Three shafts run inside one another through a robot's forearm. This is the middle one. Positions are from the rear face of its belt pulley.
- Pulley: 30 mm bore, 0 to 18 mm; key 5 mm wide and 16 mm long.
- Needle rollers run directly on the shaft, 30 mm, from 20.5 to 36.5 mm.
- Radial seal 30 × 47 × 7 mm, whose lip runs on the shaft, from 1,011 to 1,018 mm.
- Ball bearing 30 × 55 × 13 mm from 1,023 mm; then a bevel gear with a 30 mm bore, same key, centred at 1,048 mm. A set screw opposite the key fixes the gear endwise.
- Bearing and pulley must be held both ways.
- Inside runs a 15 mm shaft, in a 15 × 21 × 16 mm needle cup at the rear and a 15 × 21 × 3 mm seal at the front. Halfway, a bush that steadies the inner shaft needs a 20 mm bore.
- Room: from −6 to 1,060 mm; 33 mm across between the needles and the radial seal.
- 21 Nm at peak, 3,100 rpm. 40 a year.

Needles run straight on the surface, so it must be hard and ground. I start from hardened, ground tube of 30 mm with a 20 mm bore, and only work its ends, keyseats and grooves. The length is 1,062.5 mm.

Speed matters more than torque. Over the 1.0 m between the bearings such a tube alone whirls at about 4,300 rpm, and a solid bar at about 3,600. Through the bush the tube also carries the inner shaft, which adds 45% to the mass and only 8% to the stiffness. Together they whirl at about 3,700, above the 3,100 it runs at. The 21 Nm makes only 5 MPa in the plain tube.

Both ends are opened to 20.96 mm, 16 mm deep for the needle cup and 3 mm for the seal, as a press fit. The rear keyseat lies over the needle cup, so I use low keys that sink in by only 1.9 mm. That leaves 2.6 mm of wall. Three circlip grooves, 0.5 mm deep, hold the pulley on both sides and the ball bearing from behind; the bevel holds it in front.

The part in build123d (millimetres):

```python
"""Middle shaft. Drives the bevels of J5, the wrist's bending joint. z points forward from the elbow joint, J3; the pulley's rear face is at z = 248"""

from collections import namedtuple
from build123d import *

WRIST_X = 1360  # J3 to the wrist centre, along J4
SNUG = 0.02
BLEND_R = 5
Circlip = namedtuple("Circlip", "kind d groove thickness width depth")
CLIP_30 = Circlip("SW", 30, 29, 1.5, 1.6, 2.3)
TRAY_T = 25
OUTER_SHAFT, MIDDLE_SHAFT, INNER_SHAFT, SHAFT_WALL = 45, 30, 15, 5
PULLEY_W = 18
PULLEY_HUB = 7
PULLEY_X = [273 - k * TRAY_T for k in range(3)]  # J4, J5, J6
KEY_W = 5
KEY_L = 16
KEY_SUNK = 3
LOW_KEY_SUNK = 1.9
Bevel = namedtuple("Bevel", "module teeth face bore hub back land key_z")
BIG_BEVEL = Bevel(module=2.5, teeth=30, face=13, bore=MIDDLE_SHAFT, hub=48, back=62, land=1, key_z=52)
QUILL_BEVEL = BIG_BEVEL._replace(back=76, land=4, key_z=64)
SMALL_BEVEL = Bevel(module=2, teeth=22, face=9, bore=INNER_SHAFT, hub=30, back=38, land=1, key_z=28)
NOSE_BEARING = (30, 55, 13)
NEST_BEARING = (15, 35, 11)
SMALL_NEEDLES = (15, 21, 16)
INNER_SEAL = (15, 21, 3)
COUPLING_L = 26
OUTER_END = 1034
SHAFT_NOSE = 4.5
SHIM_T = 3
NEST_Z = SMALL_BEVEL.back + SHIM_T
MIDDLE_END = WRIST_X - NEST_Z - NEST_BEARING[2] - 2
HEAD_RIGHT = -72
CARTRIDGE_T = 16
X = Vector(1, 0, 0)
Z = Vector(0, 0, 1)
HERE, FLIP = Location(), Rot(180, 0, 0)


def aim(origin, z, x):
    return Location(Plane(origin, x_dir=x, z_dir=z))


def up(z):
    return Pos(0, 0, z)


APEX = up(WRIST_X) * FLIP
CROSS_END = -HEAD_RIGHT + CARTRIDGE_T + PULLEY_HUB + PULLEY_W
MIDDLE_ENDS = PULLEY_X[1] - SHAFT_NOSE, MIDDLE_END
MIDDLE_SEATS = [(outside - 2 * SNUG, width) for _, outside, width in (SMALL_NEEDLES, INNER_SEAL)]
MIDDLE_CLIPS = [up(PULLEY_X[1]) * FLIP, up(PULLEY_X[1] + PULLEY_W), APEX * up(QUILL_BEVEL.back + NOSE_BEARING[2])]
OUTER_KEYS, MIDDLE_KEYS, INNER_KEYS, CROSS_KEYS = ([aim((d / 2 - sunk, 0, z), X, Z) for z in places] for d, sunk, places in (
    (OUTER_SHAFT, LOW_KEY_SUNK, (PULLEY_X[0] + PULLEY_W / 2, OUTER_END - COUPLING_L / 2)),
    (MIDDLE_SHAFT, LOW_KEY_SUNK, (PULLEY_X[1] + PULLEY_W / 2, WRIST_X - QUILL_BEVEL.key_z)),
    (INNER_SHAFT, KEY_SUNK, (PULLEY_X[2] + (PULLEY_W - PULLEY_HUB) / 2, WRIST_X - SMALL_BEVEL.key_z)),
    (INNER_SHAFT, KEY_SUNK, (SMALL_BEVEL.key_z, CROSS_END - (PULLEY_W + PULLEY_HUB) / 2))))
CUT = Mode.SUBTRACT


def turned(profile, places=(HERE,), mode=Mode.ADD, blends=()):
    """Revolves corners (diameter, z) or (diameter, z, chamfer) about the z of each place; blends are the numbers of the rounded corners."""
    corners = [Vector(row[0] / 2, row[1]) for row in profile]
    points = []
    for k, (corner, row) in enumerate(zip(corners, profile)):
        neighbours = corners[k - 1], corners[(k + 1) % len(corners)]
        points += [corner + (n - corner).normalized() * row[2] for n in neighbours] if len(row) > 2 else [corner]
    with BuildSketch(Plane.XZ) as half:
        Polygon(*points, align=None)
        for k in blends:
            fillet(half.vertices().sort_by_distance(corners[k])[0], BLEND_R)
    solid = Solid.revolve(half.sketch.face(), 360, Axis.Z)
    with Locations(*places):
        add(solid, mode=mode)


def bored(steps, places=(HERE,)):
    """A stepped bore along +z, from rows of (diameter, depth); a third value is the lead-in of a seat."""
    profile, z = [(0, 0)], 0
    for d, depth, *lead in steps:
        profile += [(d + 2 * lead[0], z), (d, z + lead[0])] if lead else [(d, z)]
        profile.append((d, depth))
        z = depth
    turned(profile + [(0, z)], places, CUT)


def keyseats(floors):
    with BuildSketch(*[Plane(at) for at in floors]) as seats:
        SlotOverall(KEY_L, KEY_W)
    extrude(seats.sketch, amount=KEY_SUNK, mode=CUT)


def clip_grooves(clip, places):
    mouth = 2 * clip.d - clip.groove
    turned([(mouth, 0), (clip.groove, 0), (clip.groove, clip.width), (mouth, clip.width)], places, CUT)


bore, (rear, tip) = MIDDLE_SHAFT - 2 * SHAFT_WALL, MIDDLE_ENDS
with BuildPart() as shaft:
    turned([(bore, rear), (MIDDLE_SHAFT, rear, 0.5), (MIDDLE_SHAFT, tip, 0.5), (bore, tip)])
    for seat, mouth in zip(MIDDLE_SEATS, (up(rear), up(tip) * FLIP)):
        bored([(*seat, 0.3)], [mouth])
    clip_grooves(CLIP_30, MIDDLE_CLIPS)
    keyseats(MIDDLE_KEYS)

result = shaft.part
```
